A robot arm turns on a cross roller bearing, 80 x 96 x 8 mm, that lies in a milled drum. I need the piece that holds the bearing's outer ring down and also ends the arm's swing.

Take the bearing's upper face and axis as datum. The pocket above it is 107.6 mm across, cut to 98 mm between two flats at left and right, with corners of 8.5 mm radius. Its floor is level with the datum. The turning disc has an 84 mm neck and spreads over the pocket 7 mm up. From this disc a 5 mm steel pin hangs at 45 mm radius, down to 3 mm above the datum. It points forward when the arm does, and must be free for 150° each way.

Six M3 screws come from below on a 102 mm circle, the first 30° from the right, and end 6.5 mm up. The arm tilts the bearing with up to 52 N m, and can drive the pin against its stop with 55 N m. It is greased and dry in there. We build 40 a year.

Two jobs share 7 mm of height, so the ring is 6.5 mm thick and has the stop cut into it. A recess of 91 mm, 0.5 mm deep, keeps its underside off the bearing's inner parts. Bearings are made to their nominal width or slightly less, so a ring that was flat from there outward would land on the pocket's floor and could leave this one loose by about 0.1 mm. The underside is therefore cut back by 0.2 mm everywhere outside a 95 mm circle, so that it presses on the outer ring first. The 85 mm bore clears the neck by 0.5 mm.

The pin runs in a groove 4 mm deep, which leaves 0.5 mm under its tip. The groove reaches 153° each way, so the pin stops a few degrees past the working range, against solid metal at the back. There 55 N m is 1.2 kN, or about 70 MPa averaged over the pin's width. But the groove's end is 7 mm wide and the pin 5 mm, so they touch along a line, with a peak of some 900 MPa. 7075-T6 begins to yield at about that, so hard stops may leave a faint mark; the stop still holds.

Beside the flats, the groove would leave a wall of 0.5 mm, so the top is milled away there altogether.

The screws see 4 x 52 / (6 x 0.102) = 340 N each from the tilt. Their threads go through the full 6.3 mm that the ring has there, outside the groove. Flats and groove make this a milled part.

The model, in build123d:

```python
"""Turret clamp ring."""

import math
from contextlib import contextmanager
from functools import cache
from build123d import *

DRUM_D = 112
CROSS_W = 8
SLEW_Z = 33
SLEW_BORE = 108
RING_TOP = 47.5
RING_FLATS = 97
STOP_R = 45
CUT, KEEP = Mode.SUBTRACT, Mode.INTERSECT
FLIP = Rot(180, 0, 0)


@contextmanager
def layer(start, end, mode=Mode.ADD, plane=Plane.XY):
    """A sketch, extruded between two heights over its plane."""
    with BuildSketch(plane.offset(min(start, end))) as sketch:
        yield
    extrude(sketch.sketch, amount=abs(end - start), dir=plane.z_dir, mode=mode)


def disc(d, *centres, mode=Mode.ADD):
    with Locations(*(centres or [(0, 0)])):
        Circle(d / 2, mode=mode)


def poly(points, r=0, mode=Mode.ADD):
    points = list(points)
    if sum(a[0] * b[1] - a[1] * b[0] for a, b in zip(points, points[1:] + points[:1])) < 0:
        points.reverse()
    outline = Face(Wire.make_polygon(points))
    add(outline.fillet_2d(r, outline.vertices()) if r else outline, mode=mode)


def blend(r):
    """Rounds every sharp corner of the sketch."""
    def sharp(corner):
        ways = [e.tangent_at(k) for e in edges() for k in (0, 1) if (e.position_at(k) - Vector(corner)).length < 1e-4]
        return abs(ways[0].dot(ways[1])) < 0.999
    fillet([v for v in vertices() if sharp(v)], r)


def polar(r, angle):
    return r * math.cos(math.radians(angle)), r * math.sin(math.radians(angle))


def circle_of(d, count, start=0):
    return [polar(d / 2, start + 360 * k / count) for k in range(count)]


def revolved(points, mode=Mode.ADD):
    with BuildSketch(Plane.XZ) as half:
        poly(points)
    revolve(half.sketch, Axis.Z, mode=mode)


def tube(d, bore, start, end, mode=Mode.ADD, plane=Plane.XY):
    with layer(start, end, mode, plane):
        disc(d)
        if bore:
            disc(bore, mode=CUT)


def spots(points, height, plane=Plane.XY, under=False):
    """Places on a face, with z pointing out of it."""
    return [plane.location * Pos(x, y, height) * (FLIP if under else Pos()) for x, y in points]


@cache
def cutter(*profile):
    with BuildPart() as tool:
        revolved([(0, 0), *profile])
    return tool.part


def sink(places, *profile):
    tool = cutter(*profile)
    with Locations(*places):
        add(tool, mode=CUT)


def drill(places, d, depth):
    sink(places, (d / 2, 0), (d / 2, -depth), (0, -depth))


RING_SCREWS = circle_of(102, 6, 30)

height = RING_TOP - SLEW_Z - CROSS_W
with BuildPart() as p:
    with layer(0, height):
        disc(SLEW_BORE - 0.8)
        Rectangle(RING_FLATS, DRUM_D, mode=KEEP)
        blend(9)
        disc(85, mode=CUT)
    tube(91, 0, 0, 0.5, CUT)
    tube(DRUM_D, 95, 0, 0.2, CUT)  # it presses on the bearing's outer ring, not on the pocket's floor
    with layer(height - 4, height, CUT):
        SlotArc(Edge.make_three_point_arc(polar(STOP_R - 0.5, 117), polar(STOP_R - 0.5, 270), polar(STOP_R - 0.5, 63)), 7)
        Rectangle(DRUM_D, 32)
    drill(spots(RING_SCREWS, height), 3, height)

result = p.part
```
